Flight electronics in a racing quadcopter stand on four of these, which keep the vibration of motors turning at up to 30,000 rpm away from the sensors. Each fits by hand into a 4.5 mm hole in a 3 mm plate and holds an upright M3 screw on the hole's axis, with a circuit board resting on top at least 2.5 mm above the plate. Below the plate there is 3.65 mm to the ground, of which the screw's head takes 1.65 mm, and a neighbouring rail passes 4.45 mm from the axis. That makes 6,000 a year, used outdoors in heat, cold and damp.

Silicone stays soft in the cold and squeezes through the hole by hand, so the part needs no fastener. I shape it as a spool: a 4.5 mm neck, 3 mm long, fills the plate, and a 7.8 mm flange on each side holds it there. At 3.9 mm radius the flange passes the rail by about half a millimetre.

The lower flange is 1.8 mm thick. With the screw's head under it, that leaves 0.2 mm to the ground. Above the upper flange a narrower crown, 6 mm across and 1.4 mm high, carries the board 3.2 mm over the plate on a small area of rubber.

The 2.5 mm bore grips the M3 screw, so it stays upright while the boards go on. The neck's wall is only 1 mm, and how well it isolates must be measured. The groove is an undercut, so the mould has a split middle plate.

The part in FreeCAD (millimetres):

```python
"""Damper. Origin at the plate's underside; the bore grips an M3 stack screw."""

import math
import FreeCAD as App
import Part
from FreeCAD import Vector

BOTTOM_T = 3
DAMPER_SEAT_D = 4.5
DAMPER_D, DAMPER_FLANGE, DAMPER_CROWN_D, DAMPER_CROWN, DAMPER_BORE, DAMPER_R = 7.8, 1.8, 6, 1.4, 2.5, 0.6


def rounded(corners):
    """A face from corners (x, z, radius)."""
    points, spans = [Vector(x, 0, z) for x, z, _ in corners], []
    for k, (_, _, r) in enumerate(corners):
        here = points[k]
        back, on = (points[k - 1] - here).normalize(), (points[(k + 1) % len(points)] - here).normalize()
        half = back.getAngle(on) / 2
        spans.append((here + back * (r / math.tan(half)),
                      here + (back + on).normalize() * (r * (1 / math.sin(half) - 1)),
                      here + on * (r / math.tan(half))))
    edges = []
    for (start, middle, end), following, (_, _, r) in zip(spans, spans[1:] + spans[:1], corners):
        if r:
            edges.append(Part.Arc(start, middle, end).toShape())
        if (following[0] - end).Length > 1e-6:
            edges.append(Part.LineSegment(end, following[0]).toShape())
    return Part.Face(Part.Wire(edges))


bore, neck, rim, crown = DAMPER_BORE / 2, DAMPER_SEAT_D / 2, DAMPER_D / 2, DAMPER_CROWN_D / 2
shoulder = BOTTOM_T + DAMPER_FLANGE
profile = rounded([(bore, -DAMPER_FLANGE, 0), (rim, -DAMPER_FLANGE, 2 * DAMPER_R), (rim, 0, DAMPER_R / 2), (neck, 0, 0), (neck, BOTTOM_T, 0),
                   (rim, BOTTOM_T, DAMPER_R / 2), (rim, shoulder, DAMPER_R), (crown, shoulder, 0), (crown, shoulder + DAMPER_CROWN, DAMPER_R),
                   (bore, shoulder + DAMPER_CROWN, 0)])
damper = profile.revolve(Vector(0, 0, 0), Vector(0, 0, 1), 360)

result = damper
Part.show(result)
```
